The rigid sole of a therapy shoe sits on a flat footplate and carries a foot that may push down with 200 N; 300 are needed a year. From the plate's top (z) and its pivot axis, x toward the toes, two M4 posts screw into the sole from below at x = -44 and 85, side tabs stand 119 mm apart with thumb screws that press on the sole at x = -30 and 34, z = 12, and the toe must stay behind x = 152 to miss the frame. A 3 mm footbed and a 3 mm insole lie inside, the insole's top flush with the rim, 18 mm high at x = 0 and falling 3 degrees to the toes; strap ends hang inside the walls on pairs of 3 mm rivets, 12 mm apart, at z = 9.5 about x = 9 and 66.

A solid sole would be heavy and sink as it cools, so this is a moulded ABS tray with ribs, closed later by the footbed. It is 230 mm long and 115 mm wide, which leaves about 2 mm to each tab for the thumb screws to take up.

Floor and walls are 3 mm. Ribs are 1.8 mm at the root, 60 % of the wall, to limit sink marks, and they thin upward with 1 degree of draft. They end 6 mm under the rim's plane and so carry footbed and foot directly.

Two 10 mm bosses take heat-set M4 inserts, since threads cut in ABS strip easily. Their holes are 5.6 mm at the mouth, which common M4 inserts ask for, and draft narrows them to about 5.5 mm at 6 mm depth; a 5 mm hole would be about 0.6 mm too small. At least 2.2 mm of boss stays round them. If the chosen insert's maker gives another size, the holes must follow it before the mould is made. The toe corners have a 40 mm radius, which keeps them back from the frame as the foot swings. The eight rivet holes run across the mould's pull, so they are drilled in a jig.

The part in CadQuery (millimetres):

```python
"""Sole."""

from math import cos, radians, tan
import cadquery as cq

SIDES = (-1, 1)  # near, far
WEBBING_T = 1.5
SHELL_DRAFT = 1
KEYHOLES = (-44, 85)
SOLE_SIDE = [(-80, 57.5, 56.5), (150, 57.5, 40)]  # x, half width, corner radius
SOLE_TOP, SOLE_WALL, SOLE_EDGE = 24, 3, 4
SOLE_RIB, SOLE_CELL_R, SOLE_RIB_X, SOLE_RIB_Y, INSERT_BOSS_D = 1.8, 2, (-30, 34, 100, 130), (-26, 0, 26), 10
INSOLE_Z, INSOLE_FALL, INSOLE_T = 18, 3, 3  # the insole's top is flush with the rim
FOOTBED_T = 3
RIVET_Z = 9.5
RIVET_D = 3
RIVET_PITCH = 12
RIVET_SKIN = SOLE_SIDE[0][1] - (SOLE_TOP - RIVET_Z) * tan(radians(SHELL_DRAFT))
INSTEP_AT = (90, 73)
INSTEP_FALL = 35
TOE_STRAP_AT = 17
INSTEP_STRAP_AT = -30
INSOLE = cq.Plane(cq.Location((0, 0, INSOLE_Z), (0, INSOLE_FALL, 0)))
RIVET_X = [INSTEP_AT[0] + at / cos(radians(INSTEP_FALL)) - (INSTEP_AT[1] - RIVET_Z) * tan(radians(INSTEP_FALL)) for at in (TOE_STRAP_AT, INSTEP_STRAP_AT)]


def sole_plan(inset):
    """The outline at the top of the sole."""
    (heel, half, heel_r), (toe, _, toe_r) = SOLE_SIDE
    x0, x1, y = heel + inset, toe - inset, half - inset
    r0, r1 = heel_r - inset, toe_r - inset
    return (
        cq.Workplane("XY", origin=(0, 0, SOLE_TOP))
        .moveTo(x0 + r0, -y)
        .lineTo(x1 - r1, -y)
        .tangentArcPoint((x1, -y + r1), relative=False)
        .lineTo(x1, y - r1)
        .tangentArcPoint((x1 - r1, y), relative=False)
        .lineTo(x0 + r0, y)
        .tangentArcPoint((x0, y - r0), relative=False)
        .lineTo(x0, -y + r0)
        .tangentArcPoint((x0 + r0, -y), relative=False)
        .close()
    )


def sole_form(inset):
    return (
        sole_plan(inset)
        .extrude(inset - SOLE_TOP, taper=SHELL_DRAFT)
        .faces("<Z")
        .edges()
        .fillet(SOLE_EDGE - inset)
    )


def above_insole(drop=0):
    """The space above the insole's top, or above a plane that far under it."""
    return cq.Workplane(INSOLE).workplane(offset=-drop).rect(400, 300).extrude(60)


def insert_holes():
    """Tapered, for M4 heat-set inserts."""
    return (
        cq.Workplane("XY")
        .pushPoints([(x, 0) for x in KEYHOLES])
        .circle(5.6 / 2)
        .extrude(SOLE_TOP, taper=0.6)
    )


def sole_pockets():
    """The cells between the ribs and the insert bosses."""
    (heel, *_), (toe, *_) = SOLE_SIDE
    depth = SOLE_TOP - SOLE_WALL
    rib = SOLE_RIB - 2 * depth * tan(radians(SHELL_DRAFT))
    cells = (
        sole_plan(SOLE_WALL)
        .extrude(-depth)
        .pushPoints([(x, 0) for x in SOLE_RIB_X])
        .rect(rib, 120)
        .cutBlind(-depth)
        .pushPoints([((heel + toe) / 2, y) for y in SOLE_RIB_Y])
        .rect(toe - heel, rib)
        .cutBlind(-depth)
        .pushPoints([(x, 0) for x in KEYHOLES])
        .circle(INSERT_BOSS_D / 2)
        .cutBlind(-depth)
    )
    pockets = cq.Workplane("XY")
    for cell in cells.faces(">Z").vals():
        outline = cell.outerWire().offset2D(-SOLE_CELL_R)[0].offset2D(SOLE_CELL_R)[0]
        pockets = pockets.add(
            cq.Workplane("XY")
            .add(outline)
            .toPending()
            .extrude(-depth, taper=SHELL_DRAFT)
            .faces("<Z")
            .edges()
            .fillet(SOLE_EDGE - SOLE_WALL)
        )
    return pockets


def rivet_holes(side):
    depth = SOLE_WALL + 2 * WEBBING_T
    return (
        cq.Workplane("XZ", origin=(0, side * (RIVET_SKIN + 1), 0))
        .pushPoints([(x + a * RIVET_PITCH / 2, RIVET_Z) for x in RIVET_X for a in SIDES])
        .circle((RIVET_D + 0.2) / 2)
        .extrude(side * (depth + 1))
    )


drilled = True

part = (
    sole_form(0)
    .cut(sole_pockets())
    .cut(sole_form(SOLE_WALL).intersect(above_insole(INSOLE_T + FOOTBED_T)))
    .cut(above_insole())
    .cut(insert_holes())
)
if drilled:
    for side in SIDES:
        part = part.cut(rivet_holes(side))

result = part
```
